- Closes the open rear of a motor hood on a welding robot, and houses the plug where the motor's and a sensor's leads join one 4 mm cable.
- Datum: rear face of the hood's mounting block x = 0, deck surface z = 0, middle plane y = 0.
- Hood opening: 45 mm wide, up to z = 76.5; the sheet above it ends at z = 78.
- Block: two M4 threads at y = ±16, z = 7.
- A housing's flat front stands at x = 6, up to z = 13, and lies against this part; neither moves on the other.
- Behind it: a moving clamp piece at x = 10 to 19, up to z = 42 where y is above 13, and up to z = 29 from y = -5.5 on; a bearing block from x = 22.5, y above 7.5, up to z = 34.5; a hand lever sweeping from x = 32.6.
- The cable leaves upwards through a push-in bush for a 9 mm hole in a 3 mm wall.
- Spatter, dust. 100 per year.

Cover plate and box are one piece, milled from 6061: the outside first, then turned over and pocketed from the hood's side. Leads pass straight from hood to box, and there is no joint between the two.

The plate is 6 mm thick and fills the gap to the housing. Its two M4 screws are countersunk, because the housing's face lies against them.

The box stands on the upper part of the plate, from z = 38 to 78, so that it clears the bearing block by 3.5 mm. It is offset sideways, from y = -21 to 12, and passes the moving clamp piece by 1 mm. Its back at x = 30 stays 2.6 mm off the lever. Walls are 3 mm, which suits the bush in the top, and the pocket's corners have a 5 mm radius for a stout cutter.

The bush has a 4 mm bore and closes round the 4 mm cable. One with a 6.5 mm bore fits the same 9 mm hole, but would leave a ring 1.25 mm wide, open to falling dust. The plug doesn't pass so narrow a bore, so the cable is drawn through the bush before its plug is fitted.

CAD program (build123d, mm):

```python
"""Terminal box. The brief's datum lies at x = 15, y = 0, z = 74 here; the axes point the same way."""

from typing import NamedTuple
from build123d import *

STEP_X = (21, 60)
PLATE_Z = 58
PLATE_T = 16
DECK_TOP = PLATE_Z + PLATE_T
HOOD_X = (-46, 15)
HOOD_W = 45
HOOD_TOP = 152
HOOD_SCREW_Z = 81
BOX_X, BOX_Y, BOX_Z, BOX_WALL, BOX_CABLE = 45, (-21, 12), 112, 3, (28, -8)
CLEARANCE = {2: 2.4, 3: 3.4, 4: 4.5, 5: 5.5, 6: 6.6}
SUNK = "ISO10642"
CAP_HEADS = {2: (3.8, 1.5), 3: (5.5, 2.5), 4: (7, 3), 5: (8.5, 4), 6: (10, 5)}  # head, key
GROMMET_HOLE = 9
UP = (0, 0, 1)
OUT = (1, 0, 0)
HANGING = (Align.CENTER, Align.CENTER, Align.MAX)
CUT = Mode.SUBTRACT
SIDES = (1, -1)


def at(x, y, z, way=UP):
    """A place whose z axis points along way."""
    return Location(Plane((x, y, z), x_dir=(0, 1, 0) if way[0] else (1, 0, 0), z_dir=way))


def within(frames, places):
    return [frame * place for frame in frames for place in places]


class Screws(NamedTuple):
    """A set of like screws. Each place lies under a head and points to it; grip is the thickness that is clamped."""
    kind: str
    m: int
    length: float
    grip: float
    places: list

    def within(self, frames):
        return self._replace(places=within(frames, self.places))


BOX_SCREWS = Screws(SUNK, 4, 12, STEP_X[0] - HOOD_X[1], [at(STEP_X[0], side * 16, HOOD_SCREW_Z, OUT) for side in SIDES])


def outline(corners):
    """A sketch through corners (a, b), or (a, b, radius) where they are rounded."""
    with BuildSketch(mode=Mode.PRIVATE) as sketch:
        with BuildLine():
            Polyline([c[:2] for c in corners], close=True)
        make_face()
        for a, b, r in (c for c in corners if len(c) > 2):
            fillet(sketch.vertices().sort_by_distance((a, b, 0))[0], r)
    return sketch.sketch


def oblong(a0, a1, b0, b1, r):
    return outline([(a0, b0, r), (a1, b0, r), (a1, b1, r), (a0, b1, r)])


def along_x(sketch, x0, x1, mode=Mode.ADD):
    """The sketch lies in y and z."""
    extrude(Plane.YZ.offset(x0) * sketch, x1 - x0, dir=OUT, mode=mode)


def pegs(places, d, start, end, mode=Mode.ADD):
    """Cylinders from start to end below each place."""
    with Locations(*within(places, [Pos(0, 0, -start)])):
        Cylinder(d / 2, end - start, align=HANGING, mode=mode)


def holes(places, d, start, end):
    pegs(places, d, start, end, CUT)


def countersinks(places, d, depth):
    with Locations(*places):
        Cone(d / 2 - depth, d / 2, depth, align=HANGING, mode=CUT)


def through(screws, sunk=0):
    """Clearance holes, with counterbores as deep as sunk."""
    holes(screws.places, CLEARANCE[screws.m], -1, screws.grip + 0.3)
    if screws.kind == SUNK:
        countersinks(screws.places, 2.24 * screws.m, 1.12 * screws.m - CLEARANCE[screws.m] / 2)
    if sunk:
        holes(screws.places, CAP_HEADS[screws.m][0] + 1, -sunk, 0)


with BuildPart() as box:
    along_x(oblong(-HOOD_W / 2, HOOD_W / 2, DECK_TOP + 0.5, HOOD_TOP, 1.5), HOOD_X[1], STEP_X[0])
    along_x(oblong(*BOX_Y, BOX_Z, HOOD_TOP, 3), STEP_X[0], BOX_X)
    along_x(oblong(BOX_Y[0] + BOX_WALL, BOX_Y[1] - BOX_WALL, BOX_Z + BOX_WALL, HOOD_TOP - BOX_WALL, 5), HOOD_X[1], BOX_X - BOX_WALL, CUT)
    through(BOX_SCREWS)
    holes([at(*BOX_CABLE, HOOD_TOP)], GROMMET_HOLE, 0, BOX_WALL + 2)  # for a bush with a 4 mm bore, which closes round the cable

result = box.part
```
